This piece is the backbone of a catapult carriage: it ties two upright plates to the deck and takes the blow when the carriage hits its buffer. The datum is its front face, where it meets the deck's top. The plates stand 30 mm apart, one on each side, and are held by M5 screws across, 20 mm up, at 85 and 190 mm behind the face. M8 screws come up through the deck on the centre line at 50, 135 and 220 mm; the foremost also holds the tow line, which pulls with 1,120 N. A buffer cup bears on the front face, centred 28 mm up on an M10 screw, and delivers up to 20 kN. Another fitting begins 245 mm behind the face, and the mechanisms above leave 60 mm of height. Outdoor use, 40 a year.

The plates fix the width at 30 mm, which is also a stock size, so the spine is a length of aluminium 6061-T6 flat bar, 30 × 40 × 242 mm. It is sawn off, then drilled and tapped in a jig, and painted.

The height of 40 mm leaves room for deep threads from below: the M8 holes are tapped 22 mm deep and drilled 26. The M10 hole in the front is tapped 26 mm deep, because the buffer's screw is long and gets shaken at every shot. The M5 screws cross in plain 5.5 mm holes, so one screw clamps both plates.

At the buffer's peak the weakest section is the one through an M8 hole, with about 1,000 mm² left: 20 kN / 1,000 = 20 MPa of direct compression. The buffer's axis lies 8 mm above the bar's middle, which adds bending of the same order. Both together stay far below yield.

CAD program (CadQuery, mm):

```python
"""Pylon spine. x runs across the bar, y forward and z up; the brief's datum, the front face at the deck's top, lies at y = 1245, z = 28."""

import math
import cadquery as cq

DECK_Z = 23
DECK_T = 5
DECK_TOP = DECK_Z + DECK_T
SPINE_FROM, SPINE_TO, SPINE_H, SPINE_SCREW = 1003, 1245, 40, 1025
TOW_SCREWS = (1195, 1110)
PYLON_GAP = 30
SPINE_BOLTS = [(1055, 48), (1160, 48)]
CUP_Z = 56
PITCH = {2.2: 0.8, 3: 0.5, 4: 0.7, 5: 0.8, 6: 1, 8: 1.25, 10: 1.5, 12: 1.75}
CLEAR = {3: 3.4, 4: 4.5, 5: 5.5, 6: 6.6, 8: 9, 10: 11, 12: 13}


def tan(degrees):
    return math.tan(math.radians(degrees))


def blind_hole(place, d, depth, thread):
    """A drilled hole along +y of the workplane place, with its point; tapped to the depth thread."""
    core = (d - PITCH[d]) / 2
    return (
        place.polyline([
            (0, 0),
            (d / 2, 0),
            (d / 2, thread),
            (core, thread),
            (core, depth),
            (0, depth + core / tan(59)),
        ])
        .close()
        .revolve(360, (0, 0), (0, 1))
    )


SPINE_THREAD, SPINE_DRILL, NOSE_THREAD, NOSE_DRILL = 22, 26, 26, 30

spine = cq.Workplane("XY", origin=(0, SPINE_FROM, DECK_TOP)).box(
    PYLON_GAP, SPINE_TO - SPINE_FROM, SPINE_H, centered=(True, False, False)
)
for y in (SPINE_SCREW, *TOW_SCREWS):
    screw = cq.Workplane("XZ", origin=(0, y, DECK_TOP))
    spine = spine.cut(blind_hole(screw, 8, SPINE_DRILL, SPINE_THREAD))

nose = cq.Workplane(cq.Plane(origin=(0, SPINE_TO, CUP_Z), xDir=(1, 0, 0), normal=(0, 0, -1)))
spine = spine.cut(blind_hole(nose, 10, NOSE_DRILL, NOSE_THREAD))

bolts = cq.Workplane("YZ").pushPoints(SPINE_BOLTS).circle(CLEAR[5] / 2).extrude(PYLON_GAP, both=True)
spine = spine.cut(bolts)

result = spine
```
